A status lamp inside a pool robot's hull has to be seen from the poolside. The hull's nose has an upright slot for a window.

Interfaces:
- Slot on the robot's centreline, 9 mm wide and 66 mm high, with corner radii of 4.2 mm.
- The wall is ASA, 2.8 mm thick, curved, and leans back by about 16°.
- Behind the wall, 15 mm of depth is free.

Requirements:
- Pass and spread blue light.
- Close the slot: the pump sucks on the hull's inside, by up to 9 kPa if the filter clogs.
- Go in from outside with one push, without glue or screws, and stay in when knocked.
- Sun, chlorinated water; 40,000 a year.

The window must spread the light, stand the sun, and be tough and springy enough to snap in, which points to polycarbonate in a light-diffusing, UV-stabilised grade, injection moulded. A clear window would show the lamp from a few directions only, and without the stabiliser it would yellow and turn brittle.

The lens follows the nose's curve and fills the slot with 0.1 mm of play. Its crowned front overlaps the slot's edge by about 1.2 mm all round. Suction of 9 kPa on 6 cm² is only about 5 N, and it pulls this rim onto the wall, so the gap closes under load.

At each end a post runs 11 mm back into the hull and turns into a wing that comes forward again. The wing's tip springs out behind the wall, by about 0.9 mm at the bottom and 1.1 mm at the top, where the slot's draft leaves it tighter. The slot's ends are rounded, and the corners of the 3 mm wide tip meet them almost 0.2 mm sooner than its middle. So the upper wing bends by 1.25 mm over roughly 10 mm while it passes the slot. At 1.2 mm thick its strain is 1.5 x 1.2 x 1.25/9.8² = 2.3 %, which polycarbonate takes.

Posts and wings are 3 mm wide and centred. The mould parts through the window's middle plane, so that the hooked wings need no slides.

The model, in FreeCAD:

```python
"""Nose window. A crowned lens. At each end a wing springs out from a post, and stands behind the shell's wall.

Drawn in its place on the robot: x from the centreline, y rearward from the front wheels' axis, z up from the underside of the tracks.
"""

import FreeCAD as App
import Part
from FreeCAD import Vector
from math import hypot, radians, sin, sqrt, tan

SIDES = (-1, 1)


def slope(angle):
    return tan(radians(angle))


def rect(u0, u1, v0, v1, r=0):
    return [(u0, v0, r), (u1, v0, r), (u1, v1, r), (u0, v1, r)]


def mirrored(half):
    """A whole outline from the corners of its right half."""
    return half + [(-x, y) for x, y in half[::-1] if x]


def outline(corners, h=0):
    """A closed wire at height h through corners (u, v, radius)."""
    at, ends = [Vector(p[0], p[1], h) for p in corners], []
    for k, p in enumerate(corners):
        r = p[2] if len(p) > 2 else 0
        if not r:
            ends.append((at[k],))
            continue
        a = (at[k - 1] - at[k]).normalize()
        b = (at[(k + 1) % len(at)] - at[k]).normalize()
        half = a.getAngle(b) / 2
        middle = (a + b).normalize()
        ends.append((at[k] + a * (r / tan(half)), at[k] + middle * (r / sin(half) - r), at[k] + b * (r / tan(half))))
    edges = []
    for k, end in enumerate(ends):
        if len(end) > 1:
            edges.append(Part.Arc(*end).toShape())
        edges.append(Part.LineSegment(end[-1], ends[(k + 1) % len(ends)][0]).toShape())
    return Part.Wire(edges)


SKIN = {  # height: the shell's plan (x, y) from the middle of its back to the middle of its nose
    90: [(0, 352), (74, 350), (148, 338), (176, 305), (182, 238), (183, 140), (178, 36), (165, -12), (130, -38), (68, -52), (0, -56)],
    180: [(0, 335), (68, 333), (135, 322), (161, 292), (169, 230), (171, 140), (165, 52), (152, 12), (120, -11), (65, -25), (0, -30)],
    270: [(0, 309), (58, 307), (113, 298), (136, 272), (141, 215), (140, 140), (136, 76), (125, 44), (102, 23), (56, 9), (0, 5)],
}
SHELL_WALL = 2.8  # the hull's wall, which the wings stand behind
NOSE_Z = (104, 170)


def plan_curve(half, z, less):
    """A smooth closed plan through the points of its right half, moved inward; the middle lap of three is symmetric."""
    ring, guide = mirrored(half), mirrored(SKIN[180]) * 3
    steps = [0.0]
    for a, b in zip(guide, guide[1:]):
        steps.append(steps[-1] + sqrt(hypot(a[0] - b[0], a[1] - b[1])))
    curve = Part.BSplineCurve()
    curve.interpolate(Points=[Vector(x, y, z) for x, y in ring * 3], Parameters=steps)
    lap = steps[len(ring):2 * len(ring) + 1]
    fine = [a + (b - a) * f for a, b in zip(lap, lap[1:]) for f in (0, 0.5)]
    spots = []
    for u in fine:
        p, q = curve.value(u), curve.value(u + 0.001)
        spots.append(p + Vector(q.y - p.y, p.x - q.x, 0).normalize() * less)
    plan = Part.BSplineCurve()
    plan.interpolate(Points=spots, PeriodicFlag=True, Parameters=[u - lap[0] for u in fine + [lap[-1]]])
    return Part.Wire([plan.toShape()])


def skin(less=0):
    return Part.makeLoft([plan_curve(half, z, less * 1.04) for z, half in SKIN.items()], True)


OUTSIDE = skin()
INSIDE = skin(SHELL_WALL)


def nose_slot(grow):
    """The slot's outline, drawn along y; it narrows by the draft."""
    wires = []
    for h, by in ((90, -0.5 - grow), (20, -0.5 - grow + 70 * slope(0.55))):
        wires.append(outline(rect(-4.5 + by, 4.5 - by, NOSE_Z[0] + by, NOSE_Z[1] - by, 4.2 - by), h))
    return Part.makeLoft(wires, True, True).rotated(Vector(0, 0, 0), Vector(1, 0, 0), 90)


def nose_y(z, shell=OUTSIDE):
    line = Part.makeLine(Vector(0, 150, z), Vector(0, -100, z))
    return min(v.Y for v in line.common(shell).Vertexes)


def along_nose(section):
    """A strip of that section (x, depth) that follows the nose's profile."""
    return Part.makeLoft([outline(section, z).translated(Vector(0, nose_y(z), 0)) for z in range(95, 186, 30)], True)


window = along_nose([(-8, -0.7), (0, -1.6, 40), (8, -0.7), (8, -0.08), (0, 0.02), (-8, -0.08)]).common(nose_slot(1.2))
window = window.fuse(along_nose([(-8, -0.5), (8, -0.5), (8, 0.9), (0, 1.4), (-8, 0.9)]).common(nose_slot(-0.1)))
for end, way in zip(NOSE_Z, SIDES):
    edge = end + 0.5 * way
    y = nose_y(edge + 0.5, INSIDE) + 0.1
    root = nose_y(edge - 6 * way) + 0.5 - y
    spring = [(root, 6.8), (11, 6.8), (11, 2.2), (0, -0.5), (0, 0.7), (9.5, 3.1), (9.5, 5.2), (root, 5.2)]
    points = [Vector(-1.5, y + u, edge - way * v) for u, v in spring]
    window = window.fuse(Part.Face(Part.makePolygon(points + points[:1])).extrude(Vector(3, 0, 0)))

result = window
Part.show(result)
```
